An alternator stands on a mower's deck behind the engine. It needs a cover against hands, branches and clippings. Datum: the alternator's axis at deck level; x forward.

- Alternator: 136 mm diameter, 150 high, terminals to 162. Mounting ears reach 99 mm to each side. It can slide 25 mm back to tension its belt. The heads of its two tensioning screws reach x = +84, 85 mm to each side.
- M6 threads in the deck at x = -64 and +58, 169 mm to each side.
- Cables enter through an M25 gland on each side, at x = +28, 50 mm up. Some go on forwards to the engine.
- A fixed tank stands at x = -108, its underside 95 to 285 mm above the deck as the deck rises and sinks; the engine's shroud is at +114. The clips of a fuel hose start 198 mm to the left.
- The alternator needs cooling air.
- Rain, vibration. 200 a year.

Air and cables must pass, so the cover is a hood with open front and back: one sheet of 1.5 mm DC01, laser-cut, folded and painted against the rain, with a 26 mm foot along each side for the four screws.

It runs from x = -98 to +78. The alternator's rear comes to -93 when the belt is fully tensioned, so 5 mm remains, and the tank is 10 mm further back. The hood is 310 mm wide, which gives the cables 54 mm beside the ears to turn upwards. At 228 mm high it leaves at least 50 mm over the terminals for stiff leads to bend, even with the alternator slid fully back. With its feet it is 362 mm wide and clears the hose's clips by 17 mm.

Behind x = -32 the roof slopes down at 35 degrees to 182 mm, and the roof's front edge has a notch 16 mm deep. The gland holes are 25.5 mm.

The open ends alone don't keep out hands or clippings: under the tank the back is open up to 180 mm high and 307 mm wide, and a hand also gets in at the front, beside the engine. So 6 mm mesh of 1 mm galvanised wire is screwed over the back, the front and the notch once the cables are connected. It leaves 73% of each opening free for air, and 8 mm to the tank. Clippings can mat on it, so it is brushed clean after mowing.

The mesh comes in two pieces. Their edges are folded 25 mm onto the hood's sides and sloping roof, and 40 mm onto the flat roof, over the notch. Each piece is held by six M5 screws with wide washers and threadlocker, in clinch nuts that are pressed into 6.4 mm holes in the hood. The back piece goes on with the deck at its lowest, when the tank is 57 mm above the hood. The front piece is cut out only for the tensioning screws, 20 mm wide and high, and for the engine's cables, with rubber edging; it is slit from below up to each cable, and the slit is tied shut. It comes off to reach the alternator's nuts when the belt is tensioned.

The model, in CadQuery:

```python
"""Alternator cover. The deck is at z = 0, and the alternator's axis at x = -158."""

from math import cos, radians, sin, tan
import cadquery as cq

SIDES = (-1, 1)  # right, left
CLEAR = {3: 3.4, 4: 4.5, 5: 5.5, 6: 6.6, 8: 9, 10: 11, 12: 13.5, 16: 17.5}  # clearance holes, ISO 273
COVER_X, COVER_HALF, COVER_H, COVER_T, COVER_FOOT = (-256, -190, -80), 155, 228, 1.5, 26
COVER_SLOPE, COVER_NOTCH, COVER_SCREWS_X = 35, (16, 108), (-222, -100)
COVER_GLAND = (-130, 50)
GLAND_D = 25
CLINCH_HOLE = 6.4  # for an M5 clinch nut
MESH_EDGE, MESH_Z, MESH_Y = 12, (40, 150), 75  # the mesh's screws: in from the hood's edges, up its sides, across its roof


def polar(r, angle, centre=(0, 0)):
    return centre[0] + r * cos(radians(angle)), centre[1] + r * sin(radians(angle))


COVER_SCREWS = [(x, s * (COVER_HALF + COVER_FOOT / 2 + 1)) for x in COVER_SCREWS_X for s in SIDES]

rear, crease, front = COVER_X
toe, roof, relief = COVER_HALF + COVER_FOOT, COVER_HALF - 2 * COVER_T, crease + 3
tail = COVER_H - (crease - rear) * tan(radians(COVER_SLOPE))

# Hood with its feet, bent with the inner radius COVER_T
hood = (
    cq.Workplane("YZ", origin=(rear, 0, 0))
    .moveTo(0, COVER_H)
    .lineTo(roof, COVER_H)
    .tangentArcPoint((2 * COVER_T, -2 * COVER_T))
    .lineTo(COVER_HALF, 2 * COVER_T)
    .tangentArcPoint((COVER_T, -COVER_T))
    .lineTo(toe, COVER_T)
    .lineTo(toe, 0)
    .lineTo(COVER_HALF + COVER_T, 0)
    .tangentArcPoint((-2 * COVER_T, 2 * COVER_T))
    .lineTo(COVER_HALF - COVER_T, COVER_H - 2 * COVER_T)
    .tangentArcPoint((-COVER_T, COVER_T))
    .lineTo(0, COVER_H - COVER_T)
    .mirrorY()
    .extrude(front - rear)
)
back = (
    cq.Workplane("XZ")
    .polyline([(rear, tail), (crease - 8, COVER_H - 6), (relief, COVER_H - 6), (relief, COVER_H), (rear, COVER_H)])
    .close()
    .extrude(toe, both=True)
)

# Sloping roof, bent at the crease
bend = 2 * COVER_T * tan(radians(COVER_SLOPE / 2))  # from the crease to the ends of the bend
bend_end = polar(bend, COVER_SLOPE + 180, (crease, COVER_H))
slope = (
    cq.Workplane("XZ")
    .moveTo(relief, COVER_H)
    .lineTo(crease + bend, COVER_H)
    .tangentArcPoint(bend_end, relative=False)
    .lineTo(rear, tail)
    .lineTo(*polar(COVER_T, COVER_SLOPE - 90, (rear, tail)))
    .lineTo(*polar(COVER_T, COVER_SLOPE - 90, bend_end))
    .tangentArcPoint((crease + bend, COVER_H - COVER_T), relative=False)
    .lineTo(relief, COVER_H - COVER_T)
    .close()
    .extrude(roof, both=True)
)
notch = (
    cq.Workplane("XY", origin=(0, 0, COVER_H))
    .polyline([
        (front, 4 - roof),
        (front, roof - 4),
        (front - COVER_NOTCH[0], COVER_NOTCH[1]),
        (front - COVER_NOTCH[0], -COVER_NOTCH[1]),
    ])
    .close()
    .extrude(-COVER_T)
)
cover = hood.cut(back).union(slope).cut(notch)

screws = cq.Workplane("XY").pushPoints(COVER_SCREWS).circle(CLEAR[6] / 2).extrude(COVER_T)
gland = cq.Workplane("XZ").center(*COVER_GLAND).circle((GLAND_D + 0.5) / 2).extrude(COVER_HALF, both=True)
cover = cover.cut(screws).cut(gland)

# Clinch nuts for the mesh over the back, the front and the notch
side_nuts = (
    cq.Workplane("XZ")
    .pushPoints([(x, z) for x in (rear + MESH_EDGE, front - MESH_EDGE) for z in MESH_Z])
    .circle(CLINCH_HOLE / 2)
    .extrude(COVER_HALF, both=True)
)
notch_nuts = (
    cq.Workplane("XY", origin=(0, 0, COVER_H - COVER_T))
    .pushPoints([(front - COVER_NOTCH[0] - MESH_EDGE, s * MESH_Y) for s in SIDES])
    .circle(CLINCH_HOLE / 2)
    .extrude(COVER_T)
)
slope_x, slope_z = polar(MESH_EDGE, COVER_SLOPE, (rear, tail))
slope_plane = cq.Plane(
    origin=(slope_x, 0, slope_z),
    xDir=(0, 1, 0),
    normal=(sin(radians(COVER_SLOPE)), 0, -cos(radians(COVER_SLOPE))),
)
slope_nuts = (
    cq.Workplane(slope_plane)
    .pushPoints([(s * MESH_Y, 0) for s in SIDES])
    .circle(CLINCH_HOLE / 2)
    .extrude(2 * COVER_T)
)

result = cover.cut(side_nuts).cut(notch_nuts).cut(slope_nuts)
```
